A transformer's DN50 drain valve has a joint at each end that must hold mineral oil at 0.72 bar, outdoors at −25 °C and with oil as hot as 100 °C. In each joint a ring seal lies in a groove concentric with the bore, 60 mm inside diameter, 84 mm outside and 4 mm deep, and is closed in by the valve's flat flange, which four M16 bolts draw down until metal meets metal. Two seals go into each transformer, 240 a year.

Because the flanges meet metal to metal, the groove sets the squeeze and the bolts can be pulled hard. A ring 5 mm thick in a 4 mm groove is pressed by a fifth.

Rubber changes shape but hardly volume, so it needs room to spread. The ring is 8 mm wide: 8 × 5 / 4 = 10 mm when squeezed, in a groove 12 mm wide. A ring that filled the groove's width would have nowhere to go and would hold the flanges apart.

Its outside diameter is 84 mm, the same as the groove's, and its bore is 68 mm. It lies against the outer flank from the start, where the oil's pressure pushes it anyway, so it can't shift or stretch in service.

Nitrile stands up to mineral oil. With a plain rectangular section the ring can be cut straight from 5 mm sheet, and 240 a year need no die.

The part in CadQuery (millimetres):

```python
"""Drain gasket."""

import cadquery as cq

RING_W, RING_T, GROOVE_W = 8, 5, 12  # a ring gasket lies in a groove, and its flanges meet metal to metal
DRAIN_RING = 72

ring = DRAIN_RING

result = (
    cq.Workplane("XY")
    .circle((ring + GROOVE_W) / 2)
    .circle((ring + GROOVE_W - 2 * RING_W) / 2)
    .extrude(RING_T)
)
```
